Inside a rover's body, an antenna mast has to stand above the battery. This part carries the mast and also keeps the battery down in its tray. Two a year.

The datum is the battery's centre on plan, y toward the rear. The battery is 94 mm long in y. Four hexagon posts with M4 threads stand at x = ±19, y = ±52.5, and their tops are 5 mm above the battery. A soft foam pad, 7 mm thick, goes on the battery. The mast's foot is 44 mm across and 3.5 mm thick, centred on (0, 7), with four holes on a 34 mm circle at 45 degrees for M4 x 8 screws. A cable clip needs an M4 thread at (0, -25.5).

A 20 N knock at the mast's tip, 454 mm up, is the worst load. The battery must not be touched by any screw.

A flat plate across the four posts does both jobs: it squeezes the 7 mm pad into the 5 mm gap, and takes the mast's moment straight to the posts. It is 50 x 118 mm with 5 mm corners, just large enough for the post screws.

The knock gives 20 N x 454 mm = 9.1 N m. Along the 105 mm between the posts, with the mast 7 mm off the middle, the plate sees at most 9.1 x 59.5 / 105 = 5.2 N m. At a row of two M4 threads 42 mm of width remain, or 42 x 4.76² / 6 = 159 mm³, so the stress is 33 MPa.

Plate of 4.76 mm in 6061-T6 also holds nearly seven turns of M4 thread, so no nuts are needed over the battery. Through the mast's foot an M4 x 8 screw reaches 4.5 mm in and ends inside the plate.

The outline is laser cut; the holes are drilled and tapped in a jig.

CAD program (build123d, mm):

```python
"""Mast bridge. Takes a knock on the mast down to the four posts, and presses the battery into its tray."""

import math
from build123d import *

CORE = {3: 2.5, 4: 3.3, 5: 4.2, 6: 5}  # tap drills
CLEAR = {3: 3.4, 4: 4.5, 5: 5.5, 6: 6.6}  # clearance holes
CLIP_D, ROLL_CLIP_D, WIRE_CLIP_D = 10, 8, 6  # cable clips; only the last one is screwed to this plate
CLIP_REACH = 8
CLIP_SCREW_X, ROLL_CLIP_SCREW_X, WIRE_CLIP_SCREW_X = (d / 2 + CLIP_REACH for d in (CLIP_D, ROLL_CLIP_D, WIRE_CLIP_D))
KEEL_SCREW_X = 19
MAST_Y = 90
FOOT_PCD = 34
BATTERY_Y = 83
TRAY_L = 118
POST_Y = 52.5
BRIDGE_W = 50
BRIDGE_T = 4.76
POSTS = [(sx * KEEL_SCREW_X, BATTERY_Y + sy * POST_Y) for sx in (-1, 1) for sy in (-1, 1)]
WIRE_CLIP_Y = 46.5
UP = (0, 0, 1)


def polar(r, angle):
    return r * math.cos(math.radians(angle)), r * math.sin(math.radians(angle))


def circle_of(d, count, start=0):
    return [polar(d / 2, start + k * 360 / count) for k in range(count)]


def broken(points):
    """The corners of an outline; one with a third number is chamfered by it."""
    out = []
    for before, here, after in zip(points[-1:] + points, points, points[1:] + points[:1]):
        if len(here) == 2:
            out.append(here)
        else:
            out += [tuple(h + (o - h) * here[2] / math.dist(here[:2], other[:2]) for h, o in zip(here[:2], other)) for other in (before, after)]
    return out


def half_section(points):
    """The sketch of a turned piece, from (radius, z) corners."""
    return Plane.XZ * Face(Wire.make_polygon(broken(points)))


def drilled(at, along, d, depth, **more):
    return dict(at=at, along=along, d=d, depth=depth, **more)


def tapped(at, along, size, depth, through=False):
    return drilled(at, along, CORE[size], depth + 3, tap=size, tap_depth=depth + 2 if through else depth)


def bores(holes):
    """What drills, taps and reamers take away; threads stand at their major diameter."""
    tools = []
    for hole in holes:
        r, depth = hole.get("ream", hole["d"]) / 2, hole["depth"]
        mouth = [(hole["tap"] / 2, 0), (hole["tap"] / 2, hole["tap_depth"]), (r, hole["tap_depth"])] if "tap" in hole else [(r, 0)]
        outline = [(0, 0), *mouth, (r, depth), (0, depth + (0 if hole.get("flat") else 0.6 * r))]
        tools.append(Plane(hole["at"], z_dir=hole["along"]) * Solid.revolve(half_section(outline), 360, Axis.Z))
    return tools


def post_holes(depth):
    return [drilled((x, y - BATTERY_Y, 0), UP, CLEAR[4], depth) for x, y in POSTS]


FOOT_SCREWS = circle_of(FOOT_PCD, 4, 45)


def mast_bridge_outline():
    with BuildSketch() as outline:
        RectangleRounded(BRIDGE_W, TRAY_L, 5)
    return outline.face()


def mast_bridge_holes():
    threads = [(x, MAST_Y + y) for x, y in FOOT_SCREWS] + [(0, WIRE_CLIP_Y + WIRE_CLIP_SCREW_X)]
    return post_holes(BRIDGE_T + 1) + [tapped((x, y - BATTERY_Y, 0), UP, 4, BRIDGE_T, through=True) for x, y in threads]


with BuildPart() as bridge:
    extrude(mast_bridge_outline(), BRIDGE_T, dir=UP)
    add(bores(mast_bridge_holes()), mode=Mode.SUBTRACT)

result = bridge.part
```
